This frame surrounds the display window on a robot's face. It holds a clear pane against the 2 mm face sheet, and its screws also carry the display's holder behind.

From the middle of the window, on the sheet's outside, in mm:
- Opening: 250 x 126, with a notch 105 wide rising 28 from the middle of the upper edge.
- Pane: 3 thick, lapping the opening by 3.5 all round, and bedded on the sheet in neutral silicone, which keeps the rain out.
- Sixteen M3 button screws, 10 long, heads 5.7 x 1.65, into threads that start right behind the sheet: (±133.5, 0 and ±57), (±119, ±71.5), (±47, -71.5), (±47, 99.5), (±61, 71.5).

The threads may be 0.3 off their places. People touch the face, so no screw head may stand proud. Rain and sun. Nothing may cover the opening itself. Forty a year.

Sixteen sunk screws, a rebate and a notched outline on one thin frame would need a costly mould for 40 pieces, so it is printed in black PA12 powder. That material is tough enough for knocks.

The frame reaches 13 mm beyond the opening and is 5 mm thick where the screws sit. Round the opening a bead rises to 6.5 mm, so 3 mm of material lies over the pane. The rebate under it is 3.5 mm deep and 0.8 mm wider than the pane on each side, for growth in the sun and the scatter of a long print. Its depth takes the pane and a silicone bed of 0.5 mm: if it only equalled the pane's thickness, the bed would hold the frame 0.5 mm off the sheet. While wet, the bed also gives way to small scatter in the thickness of pane and print.

The threads wander by 0.3 mm, so the holes are 3.8 mm. The counterbores are 6.5 mm wide, which lets the heads float by the same 0.4 mm, and 1.8 mm deep, which hides them. Under each head 3.2 mm remain; with the 2 mm sheet, that leaves 4.8 mm of screw for the thread. Outer edges are rounded by 1.2 mm for hands.

The model, in build123d:

```python
"""Bezel."""

from build123d import *

SIDES = (1, -1)  # left, right
WINDOW_W, WINDOW_H = 250, 126
WINDOW_NOTCH_W, WINDOW_NOTCH_H = 105, 28
PANE, PANE_BED = 3, 0.5  # the pane, and the silicone between it and the sheet
PANE_LAP, PANE_ROOM = 3.5, 0.8
BEZEL_W, BEZEL_T = 13, 5
BEZEL_BEAD_W, BEZEL_BEAD_H = 5, 6.5
BEZEL_SCREW = 8.5  # from the opening
BEZEL_CORNER_SCREW, BEZEL_SCREW_X = 6, 47  # from the opening's corners, and from the middle
BEZEL_HOLE, BEZEL_SINK_D, BEZEL_SINK = 3.8, 6.5, 1.8  # counterbore to DIN 974-1; shank and head float alike, since bezel and carrier shrink unevenly in printing
FLIP = Rot(180, 0, 0)
BEZEL_HOLES = [
    *((s * (WINDOW_W / 2 + BEZEL_SCREW), k * (WINDOW_H / 2 - BEZEL_CORNER_SCREW)) for s in SIDES for k in (-1, 0, 1)),
    *((s * (WINDOW_W / 2 - BEZEL_CORNER_SCREW), k * (WINDOW_H / 2 + BEZEL_SCREW)) for s in SIDES for k in SIDES),
    *((s * BEZEL_SCREW_X, y) for s in SIDES for y in (-WINDOW_H / 2 - BEZEL_SCREW, WINDOW_H / 2 + WINDOW_NOTCH_H + BEZEL_SCREW)),
    *((s * (WINDOW_NOTCH_W / 2 + BEZEL_SCREW), WINDOW_H / 2 + BEZEL_SCREW) for s in SIDES),
]


def at(place, points, z=0, flip=False):
    return [place * Pos(x, y, z) * (FLIP if flip else Pos()) for x, y in points]


def holes(diameter, spots, depth=8):
    with Locations(*spots):
        Hole(diameter / 2, depth)


def window_outline(grow, corner):
    """The notched window, grown all round."""
    with BuildSketch() as outline:
        Rectangle(WINDOW_W + 2 * grow, WINDOW_H + 2 * grow)
        Rectangle(WINDOW_NOTCH_W + 2 * grow, WINDOW_H / 2 + WINDOW_NOTCH_H + grow, align=(Align.CENTER, Align.MIN))
        shoulder = lambda v: abs(v.X) < WINDOW_W / 3 and v.Y < WINDOW_H / 2 + grow + 1
        fillet(outline.vertices().filter_by(lambda v: not shoulder(v)), corner)
        fillet(outline.vertices().filter_by(shoulder), 3.5)
    return outline.sketch


with BuildPart() as bezel:
    extrude(window_outline(BEZEL_W, 9), amount=BEZEL_T)
    fillet(bezel.edges().group_by(Axis.Z)[-1], 1.2)
    extrude(window_outline(BEZEL_BEAD_W, 10), amount=BEZEL_BEAD_H)
    extrude(window_outline(0, 5), amount=BEZEL_BEAD_H, mode=Mode.SUBTRACT)
    fillet(bezel.edges().group_by(Axis.Z)[-1], 1.2)
    extrude(window_outline(PANE_LAP + PANE_ROOM, 6), amount=PANE + PANE_BED, mode=Mode.SUBTRACT)  # rebate for the pane on its bed
    holes(BEZEL_HOLE, at(Pos(), BEZEL_HOLES))
    holes(BEZEL_SINK_D, at(Pos(), BEZEL_HOLES, BEZEL_T), BEZEL_SINK)

result = bezel.part
```
